In a robot's wrist drive, a motor pulley with 16 teeth turns a countershaft five times slower by belt. Design the large pulley. Datum: the underside of the shaft's flange, z up.

- Belt: 3 mm pitch GT profile, 9 mm wide, running from z −1.5 to 7.5. The motor pulley's rims guide it.
- Shaft flange: 26 mm across, four M3 threads on a 20 mm circle. A spigot of 9.98 mm reaches 2.5 mm below the datum.
- A fixed bearing hub, 40 mm across, comes down to z 2 around the shaft. Above z 11 its plate spreads over the pulley.
- The housing floor lies at z −4.5.
- Peak belt pull 125 N; 1,000 rpm.
- Dry, enclosed space, light grease.
- 1,000 a year, with no money for a special tool.

Five to one from 16 teeth means 80 teeth, 75.6 mm over the tips. The bearing hub stands where a solid pulley would be, so this one is a cup: a 3 mm web under the shaft's flange, and a 62 mm well that clears the 40 mm hub by 11 mm all round. The rim keeps 5.6 mm below the tooth grooves.

It is faced, bored and parted from toothed 6061-T6 bar, so no teeth need cutting. That leaves no side rims, and none are needed. At 12 mm wide it overlaps the belt by 1.5 mm on each side.

A 10 mm bore centres it on the spigot. Four countersunk M3 screws keep the underside flush, 1.5 mm above the floor. They pass 125 N × 38.2 mm = 4.8 N m, or about 120 N each at a 10 mm radius, which the clamped joint carries by friction.

The model, in CadQuery:

```python
"""Idler pulley. Here z = 0 is its underside, 3 mm below the brief's datum."""

import math
import cadquery as cq

CLEARANCE = {3: 3.4, 4: 4.5, 5: 5.5, 8: 9}  # ISO 273, medium
LEAD_IN = 0.5


def polar(r, angle):
    return (r * math.cos(math.radians(angle)), r * math.sin(math.radians(angle)))


class Stage:
    """Toothed belt stage. sunk: pitch line above the pulley's tips; groove: depth, root radius and tip radius."""

    def __init__(self, pitch, large, sunk, groove):
        self.pitch = pitch
        self.large = large
        self.sunk = sunk
        self.groove = groove

    def pitch_d(self, teeth):
        return teeth * self.pitch / math.pi

    def tip_d(self, teeth):
        return round(self.pitch_d(teeth) - 2 * self.sunk, 2)


FIRST_STAGE = Stage(3, 80, 0.38, (1.2, 0.9, 0.25))  # 3GT; pulls 42 N rated and 125 N at the peak
GROOVE_FLARE = 10  # degrees a flank

IDLER_PULLEY_WIDTH = 12
IDLER_WEB = 3
IDLER_WELL = 62
IDLER_PILOT = 10


def pulley_section(stage, teeth):
    """GT grooves: a round root, flared flanks and rounded tips."""
    (depth, root, tip), radius = stage.groove, stage.tip_d(teeth) / 2
    centre = radius - depth + root  # of the root's arc, on the X axis
    nx, ny = polar(1, 90 + GROOVE_FLARE)  # from the groove into the upper flank
    tx, ty = polar(1, GROOVE_FLARE)  # outward along the upper flank

    # centre of the tip's rounding, which touches the flank and the outer circle
    across = centre * nx + root + tip
    along = math.sqrt((radius - tip) ** 2 - across ** 2)
    fx, fy = across * nx + along * tx, across * ny + along * ty
    lean = math.degrees(math.atan2(fy, fx))
    mx, my = polar(tip, (lean + GROOVE_FLARE - 90) / 2)

    flank_start = (centre + root * nx, root * ny)
    flank_end = (fx - tip * nx, fy - tip * ny)
    tip_middle = (fx + mx, fy + my)
    tip_end = polar(radius, lean)

    def turn(point, angle, side=1):
        x, y = point[0], side * point[1]
        c, s = polar(1, angle)
        return (x * c - y * s, x * s + y * c)

    section = cq.Workplane("XY").moveTo(*turn(tip_end, 0, -1))
    for k in range(teeth):
        a = 360 * k / teeth
        section = (
            section
            .threePointArc(turn(tip_middle, a, -1), turn(flank_end, a, -1))
            .lineTo(*turn(flank_start, a, -1))
            .threePointArc(polar(radius - depth, a), turn(flank_start, a))
            .lineTo(*turn(flank_end, a))
            .threePointArc(turn(tip_middle, a), turn(tip_end, a))
            .threePointArc(polar(radius, a + 180 / teeth), turn(tip_end, a + 360 / teeth, -1))
        )
    return section.close()


# Pilot and well, with a lead-in at both mouths
inside = (
    cq.Workplane("XZ")
    .polyline([
        (0, 0),
        (IDLER_PILOT / 2 + LEAD_IN, 0),
        (IDLER_PILOT / 2, LEAD_IN),
        (IDLER_PILOT / 2, IDLER_WEB),
        (IDLER_WELL / 2, IDLER_WEB),
        (IDLER_WELL / 2, IDLER_PULLEY_WIDTH - LEAD_IN),
        (IDLER_WELL / 2 + LEAD_IN, IDLER_PULLEY_WIDTH),
        (0, IDLER_PULLEY_WIDTH),
    ])
    .close()
    .revolve(360, (0, 0, 0), (0, 1, 0))
)

result = (
    pulley_section(FIRST_STAGE, FIRST_STAGE.large)
    .extrude(IDLER_PULLEY_WIDTH)
    .cut(inside)
    .faces("<Z")
    .workplane(origin=(0, 0, 0))
    .polarArray(20 / 2, 45, 360, 4)
    .cskHole(CLEARANCE[3], 6.7, 90)
)
```
